We need a can that holds the power spring of a hose reel and turns with the drum. It must come out as a closed unit, because the spring can injure. The datum is the drum plate it stands on.

The spring is a coiled strip, 80 mm wide, 0.8 mm thick and 21 m long. It needs as much free room as possible. Its outer end hooks round a 10 mm pin at radius 115, held at both ends, and pulls with up to 14.5 N·m. A flat lid closes the can.

The drum plate has four 6.6 mm holes on radius 63. Screw heads 3.3 mm high stand on it from radius 125.7 outward, and the recess round the can has a radius of 146 and is 86 mm deep. The frame is 102 mm from the datum, but the ends of its screws on radius 41 reach in to 95.5 mm. A 21.9 mm shaft passes through the middle; a 24 mm bush round it starts 4.5 mm up and must not slide out. 3,000 a year, outdoors.

The can is a 1.5 mm DC01 pressing from a laser-cut blank, powder coated. Its outside radius is 125.5, as large as the screw heads allow. The strip then fills 21,000 × 0.8 mm² of a 124 mm radius, about a third of the area.

Inside it is 89 mm deep, so the 80 mm strip keeps clear of floor and lid. The wall is closed all round, and nothing of the spring shows.

Four holes in the floor take pressed-in studs for the drum plate, and a fifth takes the stud of the spring pin. The pin pulls with 14.5/0.115 = 126 N. The centre hole is 23 mm: it clears the shaft and still laps the bush by 0.5 mm.

The top turns out into a flange of radius 147. Its underside is 89 mm up, so it clears the rim of the recess. The lid's four M6 are on radius 138, where their nuts sit on flat metal beyond the bend.

The model, in CadQuery:

```python
"""Spring can. The face of the drum plate, on which it stands, is at z = 1.5."""

import math
import cadquery as cq

M6_CLEAR = 6.6
SKIN = 1.5
STUD_R = 63
BUSH_BORE = 22
CAN_R = 124
CAN_TOP = 92
CAN_FLANGE_R = 147
CAN_CORNER = 3
CAN_LIP = 6
LID_BOLT_R = 138
PIN_R = 115


def polar(r, degrees):
    return r * math.cos(math.radians(degrees)), r * math.sin(math.radians(degrees))


STUDS, LID_BOLTS = ([polar(r, 45 + 90 * k) for k in range(4)] for r in (STUD_R, LID_BOLT_R))
CAN_HOLES = [(BUSH_BORE + 1, 0, 0), *[(6, *at) for at in [*STUDS, (PIN_R, 0)]]]


def can_form(rim):
    corner, lip = CAN_CORNER + SKIN, CAN_LIP + SKIN  # the larger radius of each bend
    return (
        cq.Workplane("XZ")
        .moveTo(0, SKIN)
        .lineTo(CAN_R + SKIN - corner, SKIN)
        .tangentArcPoint((corner, corner))
        .lineTo(CAN_R + SKIN, CAN_TOP - lip)
        .tangentArcPoint((CAN_LIP, CAN_LIP))
        .lineTo(rim, CAN_TOP - SKIN)
        .lineTo(rim, CAN_TOP)
        .lineTo(CAN_R + lip, CAN_TOP)
        .tangentArcPoint((-lip, -lip))
        .lineTo(CAN_R, 2 * SKIN + CAN_CORNER)
        .tangentArcPoint((-CAN_CORNER, -CAN_CORNER))
        .lineTo(0, 2 * SKIN)
        .close()
        .revolve(360, (0, 0, 0), (0, 1, 0))
    )


can = can_form(CAN_FLANGE_R)
for d, x, y in CAN_HOLES + [(M6_CLEAR, *at) for at in LID_BOLTS]:
    can = can.faces(">Z").workplane(origin=(0, 0, CAN_TOP)).pushPoints([(x, y)]).hole(d)

result = can
```
